Two equal arms join a boat's transom to the board that carries an outboard motor, and swing to raise it. One design should serve as both, at 4,000 a year.
- Pivots: 10 mm sleeves, 220 mm apart, on which the arm turns.
- Side room: cheeks 49.6 mm apart, with a 2 mm washer and 0.3 mm of play on each side.
- A 32 mm spring lies between the two arms and runs into both at the pivots.
- With the motor raised, the arms' pivot lines are only 46.5 mm apart.
- Beyond the pivots, the transom is 28 mm away and the board 31 mm.
- In the upper arm an M8 lock pin crosses 78 mm from the board's pivot. Allow 1 kN on it, square to the arm.
- Loads along the arms: 2.4 kN pull in the upper, 3.4 kN push in the lower. Steering adds side load.
- Salt water.

A channel takes the side load and leaves room for the spring. It is 2.5 mm 316 sheet, laser cut, bent twice, polished and passivated. The cheeks and washers leave 45 mm of width, so 40 mm is clear inside for the 32 mm spring.

The back lies 15.5 mm from the pivot line, so its bends start 5.4 mm clear of the 10.2 mm pivot holes. The lips reach 10.5 mm the other way. With the open sides facing, two arms keep 25.5 mm between their lips when raised. At 26 mm deep and 45 mm wide, the channel lets the bending punch out.

The ends run 10 mm past the pivots and swing clear of transom and board.

The lock pin bends the arm by 1,000 × 142 × 78 / 220 = 50 Nm. At its 8.3 mm holes the section modulus is about 600 mm³, which gives about 85 MPa. The 2.4 kN pull, 9 mm off the section's centre, adds about 50 MPa.

The part in CadQuery (millimetres):

```python
"""Arm. One channel serves as upper arm and, turned end for end, as lower arm."""

import cadquery as cq

BOLT_HOLE = 8.3
ARM_LENGTH = 220
PIN_FROM_C, SPARE_HOLE = 78, 52
SLEEVE_HOLE = 10.2
SHEET = 2.5
BEND = 2 * SHEET
ARM_WIDTH, ARM_BACK, ARM_LIP, ARM_END, ARM_CORNER = 45, 15.5, 10.5, 10, 2
ARM_INSIDE = ARM_WIDTH - 2 * SHEET
ARM_HOLES = ((0, SLEEVE_HOLE), (SPARE_HOLE, BOLT_HOLE), (ARM_LENGTH - PIN_FROM_C, BOLT_HOLE), (ARM_LENGTH, SLEEVE_HOLE))

inside = (
    cq.Workplane("XY", origin=(-ARM_END, 0, -ARM_LIP))
    .box(ARM_LENGTH + 2 * ARM_END, ARM_INSIDE, ARM_LIP + ARM_BACK - SHEET, centered=(False, True, False))
    .edges("|X and >Z")
    .fillet(SHEET)
)
arm = (
    cq.Workplane("XY", origin=(-ARM_END, 0, -ARM_LIP))
    .box(ARM_LENGTH + 2 * ARM_END, ARM_WIDTH, ARM_LIP + ARM_BACK, centered=(False, True, False))
    .edges("|X and >Z")
    .fillet(BEND)
    .cut(inside)
    .edges("|Y and <Z")
    .fillet(ARM_CORNER)
)
for x, d in ARM_HOLES:
    arm = arm.cut(cq.Workplane("XZ").center(x, 0).circle(d / 2).extrude(ARM_WIDTH, both=True))

result = arm
```
